Please design the rear support of the robot's chassis. It stands on the bottom plate, whose top is 45.35 mm above the floor, and carries two castors, two posts and the battery's tray. Datum: floor under the drive axle's middle; x sideways, y rearward.

- Plate: M6 threads at (±42, 128) and (±42, 246).
- Castors: seat facing down at z 91.5, one M8 bolt from below at (±120, 187). They trail by 18 and sweep a radius of 60. On a ramp each pushes up with about 400 N.
- Posts: flat bars, 15.9 in x by 50.8 in y, standing on top at (±146, 163), with two M8 screws each from below, 13 either side of centre in y.
- Battery tray, on top: M5 at (±40, 171.5) and (±40, 201.5).
- A loudspeaker, 52 square and 34 tall, stands on the plate at (0, 187) underneath.

Indoors, floors mopped daily. 2,000 a year.

Castors and posts sit far outside the plate bolts, so the form is a hat with two wings: feet on the plate, legs up to the castor height, and a flat top 324 mm wide. One sheet of 4.76 mm mild steel, laser cut and bent four times, does it all.

The hat is 112 mm wide, which keeps its legs 13 mm clear of the castors' sweep. Between the legs 69.5 mm stays free for the speaker. The wings are 56 mm wide at their root and widen forward under the posts.

With its wheels trailing outward, a castor pushes up 82 mm from the root: 400 × 82 / 211 = 155 MPa, against a yield of 235. The posts press down further out and relieve it.

The castor holes, 10.5 mm, take clinch nuts, so a castor changes from below with one key. The battery tray's M5 holes are tapped in the sheet. Zinc plating protects it from mop water.

The model, in CadQuery:

```python
"""Castor bridge. It carries the rear castors, the rear posts and the battery."""

import cadquery as cq

WALL = 3
SKIRT_Z = 36
BASE_T = 6.35
PLATE_T = 4.76
CLEAR = {3: 3.4, 4: 4.5, 5: 5.5, 6: 6.6, 8: 9}  # clearance holes
CLINCH_HOLE = {3: 4.2, 4: 5.4, 5: 6.4, 8: 10.5}
PLATE_Z = SKIRT_Z + WALL
PLATE_TOP = PLATE_Z + BASE_T
POST_X = 146
POST_Y = 163
BLADE_L = 50.8
BLADE_PITCH = 26
WHEEL_D = 170
AXLE_FLAT = 6.5
AXLE_Z = WHEEL_D / 2
ARM_X = 113
ARM_Z = AXLE_Z + AXLE_FLAT
CASTOR_H = ARM_Z
CASTOR_Y = 187
FRONT_CASTOR_Y = -182
REAR_CASTOR_X = 120
CASTOR_SPOTS = [(side * x, y) for x, y in ((ARM_X, FRONT_CASTOR_Y), (REAR_CASTOR_X, CASTOR_Y)) for side in (1, -1)]
POSTS = [(x, y) for y in (-POST_Y, POST_Y) for x in (-POST_X, POST_X)]
POST_SCREWS = POSTS[:2] + [(x, y + along) for x, y in POSTS[2:] for along in (-BLADE_PITCH / 2, BLADE_PITCH / 2)]
POST_HOLE = 8.4
BRIDGE_TOP, BRIDGE_FLAT, BRIDGE_W, BRIDGE_FOOT, WING_L, WING_W = CASTOR_H + PLATE_T, 30, 112, 69, 324, 56
BRIDGE_BOLTS = [(x, CASTOR_Y + y) for x in (-42, 42) for y in (-59, 59)]
BATTERY_L = 175
BATTERY_FRONT = 46
BATTERY_Y = BATTERY_FRONT + BATTERY_L / 2
BAY_BOLTS = [(x, y) for x in (-40, 40) for y in (38, 68)]


def folded(points, t):
    """The section of a folded sheet whose one face runs through the points; the metal lies to the left. Inside radius t."""
    points = [cq.Vector(*p) for p in points]
    ways = [(b - a).normalized() for a, b in zip(points, points[1:])]
    lefts = [cq.Vector(-w.y, w.x) for w in ways]
    other = [p + (a + b) * (t / (1 + a.dot(b))) for p, a, b in zip(points, [lefts[0], *lefts], [*lefts, lefts[-1]])]
    section = cq.Sketch().polygon([*points, *other[::-1], points[0]])
    for p, q, a, b in zip(points[1:], other[1:], ways, ways[1:]):
        for corner, r in zip((p, q), (2 * t, t) if a.cross(b).z > 0 else (t, 2 * t)):
            section = section.reset().vertices(cq.selectors.NearestToPointSelector(corner.toTuple())).fillet(r)
    return section.reset()


leg, foot, post = BRIDGE_FLAT + PLATE_T, PLATE_TOP, POST_Y - BLADE_L / 2 - 3
section = folded([(-BRIDGE_FOOT, foot), (-leg, foot), (-leg, CASTOR_H), (leg, CASTOR_H), (leg, foot), (BRIDGE_FOOT, foot)], PLATE_T)
bridge = cq.Workplane("YZ", origin=(0, CASTOR_Y, 0)).placeSketch(section).extrude(BRIDGE_W / 2, both=True)

front, rear = CASTOR_Y - WING_W / 2, CASTOR_Y + WING_W / 2
half = [(BRIDGE_W / 2 + 12, front), (REAR_CASTOR_X, post), (WING_L / 2, post), (WING_L / 2, rear)]
wings = (
    cq.Workplane("XY", origin=(0, 0, CASTOR_H))
    .polyline([*half, *[(-x, y) for x, y in half[::-1]]])
    .close()
    .extrude(PLATE_T)
    .edges("|Z")
    .fillet(8)
)
bridge = bridge.union(wings)

top = cq.Workplane("XY", origin=(0, 0, BRIDGE_TOP))
for d, places in ((CLEAR[6], BRIDGE_BOLTS), (CLINCH_HOLE[8], CASTOR_SPOTS[2:]), (POST_HOLE, POST_SCREWS[2:])):
    bridge = bridge.copyWorkplane(top).pushPoints(places).hole(d)
bridge = (
    bridge.copyWorkplane(top)
    .pushPoints([(x, BATTERY_Y + y) for x, y in BAY_BOLTS])
    .hole(5, 2 * PLATE_T)  # tapped
)

result = bridge
```
